Over the two drive motors of a warehouse robot goes a carrier for the main board and an inertial sensor, which also anchors the cable bundles, up to 8 mm thick, that leave it toward the front. From a datum on the floor midway between the wheels (y to the rear, z up), the motors rise to z = 118 at full travel, and the only support is a wall with its front face at y = 36 and its top at z = 154, with M5 threads at x = ±108 and ±126, z = 144; the board needs six M3 standoffs at x = 0 and ±95, y = ±26, and the sensor two M4 threads at x = 108 and 142, y = -2. Everything on it weighs up to 2 kg with bumps of 3 g, screws are driven from the front, and we build 300 a year.

The tray hangs from one wall and must clear moving motors. I fold it from 2 mm 5052-H32, which takes tight bends and a hem, and anodise it.

The floor's underside is at z = 124, 6 mm above the motors, so the sensor's clinch nuts, 2 mm high, still clear. The rear flange has four 5.5 mm holes. The front wall has 9 mm holes in line with them, which let a hexagon key through.

From that wall a lip runs forward at z = 162, with fifteen slots of 12 x 5 mm at 20 mm pitch, so a tie is near wherever a bundle crosses. Its edge is rolled into an open hem of 4 mm outer radius, because a cut edge would chafe the cables.

With 60 N at 50 mm, the rear bend sees 3 Nm on 300 x 2²/6 = 200 mm³, or 15 MPa. The board's standoffs are pressed into 4.2 mm holes.

CAD program (build123d, mm):

```python
"""Electronics tray. Bridges the motors. Its slotted lip is the tie bar for the cables, which leave it over an open hem."""

import math
from build123d import *

LENGTH = 740
WALL = 3  # formed covers
SKIRT_Z = 25
CLEAR = {3: 3.4, 4: 4.5, 5: 5.5, 6: 6.6, 8: 9}
CLINCH = {4: (5.4, 7.9, 2), 5: (6.4, 8.7, 2), 6: (8.7, 11, 4)}  # clinch nuts: hole, body, height
STANDOFF_D = 4.2
PLATE, BEND_R = 3, 4  # folded steel
PAN_Z = SKIRT_Z + WALL
FLOOR = PAN_Z + PLATE
BULKHEAD_Y, BULKHEAD_TOP, BULKHEAD_HALF = 39, 154, 150
TRAY_Z, TRAY_T, TRAY_FRONT, TRAY_LIP, TRAY_EDGE, TRAY_HEM = 124, 2, -36, 162, -66, 8
TIE_Y, TIE_SLOT, TIE_PITCH, TIE_SLOTS = -55, (12, 5), 20, 15
TRAY_TOP, TRAY_BACK = TRAY_Z + TRAY_T, BULKHEAD_Y - PLATE
TRAY_SCREWS = [(x, 144) for x in (-126, -108, 108, 126)]
KEY_ACCESS = 9  # holes that only let a hexagon key through
BOARD_HOLES = (95, 52, 3, 2)
EAR = 12
UNITS = {  # middle, case, and the way along which the two ears stand out
    "Servo drive": ((0, -142, FLOOR), (124, 44, 60), 0),
    "Safety controller": ((95, -104, FLOOR), (36, 96, 84), 90),
    "Radio": ((126, -104, FLOOR), (20, 84, 70), 90),
    "Converter 24 V": ((-122, -104, FLOOR), (28, 96, 78), 90),
    "Converter 12 V": ((-91, -104, FLOOR), (26, 84, 64), 90),
    "Computer": ((0, -210, FLOOR), (144, 56, 72), 0),
    "Fuse block": ((0, 240, FLOOR), (120, 26, 30), 0),
    "Braking resistor": ((0, -90, FLOOR), (50, 20, 16), 0),
    "Precharge resistor": ((66, 202, FLOOR), (16, 24, 14), 90),
    "Inertial unit": ((125, -2, TRAY_TOP), (22, 22, 14), 0),
}
SIDES = (1, -1)


def sin(degrees):
    return math.sin(math.radians(degrees))


def cos(degrees):
    return math.cos(math.radians(degrees))


def grid(dx, dy, nx=2, ny=2, at=(0, 0)):
    return [(at[0] + (i - (nx - 1) / 2) * dx, at[1] + (j - (ny - 1) / 2) * dy) for i in range(nx) for j in range(ny)]


def strip(points, thickness, radius=BEND_R):
    """Section of a bent sheet: the material lies left of the points, radius is the inner one."""
    points = [Vector(p) for p in points]
    lefts = [Vector(a.Y - b.Y, b.X - a.X).normalized() for a, b in zip(points, points[1:])]
    with BuildSketch() as section:
        with BuildLine():
            for depth in (0, thickness):
                start = points[0] + lefts[0] * depth
                for corner, a, b in zip(points[1:], lefts, lefts[1:]):
                    reach = radius + thickness if a.cross(b).Z > 0 else -radius
                    centre = corner + (a + b) * reach / (1 + a.dot(b))
                    bend = [centre + way * (depth - reach) for way in (a, (a + b).normalized(), b)]
                    Line(start, bend[0])
                    ThreePointArc(*bend)
                    start = bend[-1]
                Line(start, points[-1] + lefts[-1] * depth)
            for end in (0, -1):
                Line(points[end], points[end] + lefts[end] * thickness)
        make_face()
    return section.sketch


def pierce(*patterns):
    """Holes along z through the part being built: (places, diameter) for each pattern."""
    with BuildSketch() as holes:
        for places, diameter in patterns:
            with Locations(places):
                Circle(diameter / 2)
    extrude(holes.sketch, LENGTH, both=True, mode=Mode.SUBTRACT)


def ear_holes(at, case, way):
    reach = case[way // 90] / 2 + EAR / 2
    return [(at[0] + side * reach * cos(way), at[1] + side * reach * sin(way)) for side in SIDES]


BOARD_POSTS = grid(*BOARD_HOLES)

hem_y = TRAY_EDGE + 2 * TRAY_T
with BuildPart() as tray:
    with BuildSketch(Plane.YZ):
        with BuildLine():
            roll = CenterArc((hem_y, TRAY_LIP - 2 * TRAY_T), 1.5 * TRAY_T, 90, 180)
            PolarLine(roll @ 1, TRAY_HEM, 0)
        trace(line_width=TRAY_T)
        add(strip([(hem_y, TRAY_LIP - TRAY_T), (TRAY_FRONT, TRAY_LIP - TRAY_T), (TRAY_FRONT, TRAY_Z), (TRAY_BACK, TRAY_Z), (TRAY_BACK, BULKHEAD_TOP)], TRAY_T, TRAY_T))
    extrude(amount=BULKHEAD_HALF, both=True)
    pierce((BOARD_POSTS, STANDOFF_D), (ear_holes(*UNITS["Inertial unit"]), CLINCH[4][0]))
    with BuildSketch(Plane.XY.offset(TRAY_LIP)):
        with Locations(grid(TIE_PITCH, 0, TIE_SLOTS, 1, (0, TIE_Y))):
            SlotOverall(*TIE_SLOT)
    extrude(amount=-TRAY_T, mode=Mode.SUBTRACT)
    for diameter, reach in ((CLEAR[5], TRAY_BACK), (KEY_ACCESS, TRAY_FRONT)):
        with BuildSketch(Plane.XZ):
            with Locations(TRAY_SCREWS):
                Circle(diameter / 2)
        extrude(amount=-reach, mode=Mode.SUBTRACT)

result = tray.part
```
